A drone's slide-in battery needs a lid that shuts its cells in for good, locks the pack in the craft and stops it from going in upside down.

Heights are from the case's rim, lengths from the pack's rear face, in mm.
- Case: 35 × 83 outside, corner radius 1.5, walls 0.9, of V-0 PC-ABS.
- USB-C receptacle, 8.94 × 3.26, upright on the centre line at 73.3, its mouth at height 0.9.
- Inside the case: two cells, 32 wide, from 2.2 to 64.2, which may swell up to the rim; and a socket 14 wide, from 75.9 to 81.9, its top 0.85 below the rim.
- Craft: a deck 0.95 thick, its underside at height 5.4. An opening in it, 13.4 wide, has its rear edge at 8.35; this edge is there to lock on.
- The tail's mouth is open to height 1.35 over the full width, and up to the deck only over the middle 17.7.
- The last 7 of the pack stick out of the tail, for the thumb. Release at 8 N or less; overpressing must not break anything.
- The enclosure must meet flame class V-0.
- 100,000 a year.

Welding shuts the case for good without screws or glue, so the lid takes the case's own plastic, V-0 PC-ABS. It is a 0.9 mm plate, and the grade must be rated V-0 at that thickness; some are only from 1.5 mm. A fine ridge underneath melts into the rim under ultrasound, and short lips at both ends locate it first. The program draws the lid as welded, with the bead that the ridge leaves. The mould must have the ridge instead of the bead: 0.3 mm high and 0.5 wide at its foot, all round, over the middle of the rim. The latch ends 1.5 mm short of the pack's rear face, 0.6 mm clear of the rim, so a welding horn without a foot, hollow over the ribs and the latch, comes straight down on the whole rim. Its face must be cut to follow the lid's top, which has a crest 0.25 mm high across its full width, 24 mm from the rear face; a flat horn would press on the crest first. A latch out to the rear face would cover 12.4 mm of the rim, and the horn would need a foot that goes in under it from the rear, through a gap of 2.75 mm. The thumb still has 5.5 mm of latch outside the tail.

Two ribs, 8 mm either side of the centre, rise to 0.35 mm under the deck. They pass only through the high part of the mouth, so an upside-down pack stops at the tail.

The ribs also carry the latch: a tongue 12.4 mm wide and 21.7 long, thinning from 1.9 mm to 1.4 so that it bends along its whole length. Its barb overlaps the deck's edge by 0.9 mm. Pressing the end down about 2 mm frees it. I estimate 5.5 to 6.5 N there and about 8 N close to the tail, so the force is to be tested. At 2.7 mm the tongue lies on the lid, with about 1.7 % strain at its root, so a hard thumb can't snap it. Two small ridges give grip. A slide from the rear forms the gap underneath.

CAD program (FreeCAD, mm):

```python
"""Battery lid, drawn as welded and in its place in the craft.

The case's rim is at z = 50.15 and the pack's rear face at y = 56; lengths from that face run toward -y.
"""

import math
import FreeCAD as App
import Part
from FreeCAD import Vector

PANEL = 0.95  # thickness of the craft's deck
RIB = 1.0
DRAFT, SLIGHT = 1.0, 0.6
LOW_SEAM = 33.5
HIGH_SEAM = 65.0
TAIL = 49.0
RIM = 1.2
ROOT_H = 8.1
HINGE_PLAY = 0.2
POCKET_H = ROOT_H + 2 * HINGE_PLAY
DECK = HIGH_SEAM - POCKET_H
CEILING = DECK - PANEL  # of the battery's tunnel
PACK_W, PACK_FRONT, PACK_REAR, PACK_WALL, PACK_PLAY = 35.0, -27.0, 56.0, 0.9, 0.35
PACK_BOTTOM, PACK_TOP = LOW_SEAM + 0.05, CEILING - PACK_PLAY
CELL, CELL_Y, CELL_TAPE, CELL_SWELL = (32.0, 62.0, 7.0), 22.8, 0.15, 0.1  # the cells may grow by a tenth
LID_Z = PACK_BOTTOM + PACK_WALL + 2 * (CELL[2] * (1 + CELL_SWELL) + CELL_TAPE)
LID_TOP, LID_RIB_X, LID_LIP, WELD_RIDGE, WELD_BEAD = LID_Z + PACK_WALL, 8.0, 1.2, 0.3, 0.33
LATCH_ROOT = 32.0
LATCH_END = PACK_REAR - 1.5  # leaves the rear rim open to the welding horn
LATCH_W = 12.4
LATCH_T = 1.9
LATCH_TIP_T = 1.4
LATCH_BARB = 1.25
LATCH_PLAY = 0.45
SOCKET = (14.0, 6.0, 7.0)
SOCKET_Y = PACK_FRONT + PACK_WALL + 0.2
USB_C, USB_PLAY = (8.94, 3.26, 6.5), 0.2  # USB-C receptacle; its mouth is flush with the lid
BOARD_T = 1.0


def oblong(w, h, r, x=0.0, y=0.0):
    return [(x - w / 2, y - h / 2, r), (x + w / 2, y - h / 2, r), (x + w / 2, y + h / 2, r), (x - w / 2, y + h / 2, r)]


def outline(corners, z, inset=0.0):
    """A closed wire at height z through anticlockwise corners (x, y, radius), moved inward by inset."""
    points, count = [Vector(x, y, z) for x, y, _ in corners], len(corners)
    ways = [(points[(k + 1) % count] - points[k]).normalize() for k in range(count)]
    turns = [math.atan2(ways[k - 1].cross(ways[k]).z, ways[k - 1].dot(ways[k])) for k in range(count)]
    inward = [Vector(-w.y, w.x, 0) for w in ways]
    points = [p + (inward[k - 1] + inward[k]) * (inset / (1 + math.cos(turns[k]))) for k, p in enumerate(points)]
    reach = [max(r - math.copysign(1, t) * inset, 0.3) * math.tan(abs(t) / 2) if r else 0 for (_, _, r), t in zip(corners, turns)]
    room = [min(1, 0.97 * (points[(k + 1) % count] - points[k]).Length / (reach[k] + reach[(k + 1) % count] + 1e-9)) for k in range(count)]
    reach = [t * min(room[k - 1], room[k]) for k, t in enumerate(reach)]
    edges = []
    for k, p in enumerate(points):
        start = p + ways[k] * reach[k]
        if reach[k]:
            middle = p + (ways[k] - ways[k - 1]).normalize() * (reach[k] * math.tan(abs(turns[k]) / 4))
            edges.append(Part.Arc(p - ways[k - 1] * reach[k], middle, start).toShape())
        end = points[(k + 1) % count] - ways[k] * reach[(k + 1) % count]
        edges.append(Part.LineSegment(start, end).toShape())
    return Part.Wire(edges)


def prism(corners, z0, z1, draft=0.0, inset=0.0):
    """From z0 to z1, narrowing by the draft."""
    if not draft:
        return Part.Face(outline(corners, z0, inset)).extrude(Vector(0, 0, z1 - z0))
    narrowed = inset + abs(z1 - z0) * math.tan(math.radians(draft))
    return Part.makeLoft([outline(corners, z0, inset), outline(corners, z1, narrowed)], True, True)


def crosswise(corners, width):
    """A prism along x, centred on x = 0, through corners (y, z, radius)."""
    return prism(corners, -width / 2, width / 2).rotated(Vector(0, 0, 0), Vector(1, 1, 1), 120)


def block(x0, x1, y0, y1, z0, z1):
    return Part.makeBox(x1 - x0, y1 - y0, z1 - z0, Vector(x0, y0, z0))


def beyond(origin, normal):
    """All that lies in front of a plane."""
    space = block(-200, 200, -200, 200, 0, 200)
    return space.transformed(App.Placement(origin, App.Rotation(Vector(0, 0, 1), normal)).toMatrix())


def pair(*shapes):
    """The shapes and their mirror images on the other side."""
    return [*shapes, *(s.mirror(Vector(0, 0, 0), Vector(1, 0, 0)) for s in shapes)]


PACK = oblong(PACK_W, PACK_REAR - PACK_FRONT, 1.5, 0, (PACK_FRONT + PACK_REAR) / 2)
CHARGER_Y = SOCKET_Y + SOCKET[1] + BOARD_T  # the rear face of the protection board, which carries the socket on its front
USB_Y = CHARGER_Y + USB_C[1] / 2
LID_RISE = (PACK_REAR - LATCH_ROOT) * math.tan(math.radians(SLIGHT))


def weld_bead():
    """What the melted ridge leaves inside the rim; the moulded lid has the ridge instead."""
    return prism(PACK, LID_Z - WELD_RIDGE, LID_Z + 0.1, inset=PACK_WALL).cut(prism(PACK, LID_Z - 1, LID_Z + 1, inset=PACK_WALL + WELD_BEAD))


def battery_lid(weld):
    """It shuts the cells in; the latch stands on top of it, and bottoms on it."""
    catch, root, front = TAIL - RIM - 0.15 - LATCH_PLAY, LATCH_ROOT - LATCH_T, PACK_FRONT + 1.5
    side = [(PACK_FRONT - 1, LID_Z - 1, 0), (PACK_REAR + 1, LID_Z - 1, 0), (PACK_REAR + 1, LID_TOP - 0.01, 0), (LATCH_ROOT, LID_TOP + LID_RISE, 0), (root - 2, LID_TOP, 0), (PACK_FRONT - 1, LID_TOP, 0)]
    lid = prism(PACK, LID_Z, LID_TOP + 1, DRAFT).common(crosswise(side, 2 * PACK_W))
    # lips at both ends locate it in the case, clear of the cells and the socket
    lip = prism(PACK, LID_Z + 0.2, LID_Z - LID_LIP, 3, PACK_WALL + 0.05).cut(prism(PACK, LID_Z - 2, LID_Z + 1, inset=PACK_WALL + 0.1 + RIB))
    lip = lip.cut(block(-20, 20, SOCKET_Y + 3.5, CELL_Y + CELL[1] / 2 + 0.1, 0, 60))
    lip = lip.cut(block(-SOCKET[0] / 2 - 0.5, SOCKET[0] / 2 + 0.5, PACK_FRONT, 0, 0, 60))
    lid = lid.fuse(lip.Solids)
    # two ribs run under the deck, key the pack and carry the latch's root
    nose = beyond(Vector(0, front + 5, PACK_TOP), Vector(0, -0.6, 1))
    rib = prism(oblong(RIB, LATCH_ROOT - front, 0.3, LID_RIB_X, (LATCH_ROOT + front) / 2), LID_TOP - 0.2, PACK_TOP, SLIGHT).cut(nose)
    lid = lid.fuse(pair(rib))
    lid = lid.fuse(prism(oblong(2 * LID_RIB_X, LATCH_T, 0, 0, LATCH_ROOT - LATCH_T / 2), LID_TOP - 0.2, PACK_TOP, SLIGHT))
    tongue = [(root + 0.5, PACK_TOP - LATCH_T - 0.6, 0), (LATCH_ROOT, PACK_TOP - LATCH_T - 0.6, 0), (LATCH_ROOT + 0.8, PACK_TOP - LATCH_T, 1), (LATCH_END, PACK_TOP - LATCH_TIP_T, 0), (LATCH_END, PACK_TOP, 0), (root + 0.5, PACK_TOP, 0)]
    lid = lid.fuse(crosswise(tongue, LATCH_W))
    barb = [(catch - 4, PACK_TOP - 0.1, 0), (catch, PACK_TOP - 0.1, 0), (catch, PACK_TOP + LATCH_BARB, 0), (catch - 0.6, PACK_TOP + LATCH_BARB, 0)]
    lid = lid.fuse(crosswise(barb, LATCH_W - 1))
    lid = lid.fuse([prism(oblong(LATCH_W - 1, RIB + 0.15, 0.3, 0, LATCH_END - 1 - 2.3 * k), PACK_TOP - 0.1, PACK_TOP + 1.2, 3) for k in range(2)])
    lid = lid.cut(prism(oblong(*USB_C[:2], 1.55, 0, USB_Y), LID_Z - 1, LID_TOP + 1, inset=-USB_PLAY))
    return lid.fuse(weld).removeSplitter()


result = battery_lid(weld_bead())
Part.show(result)
```
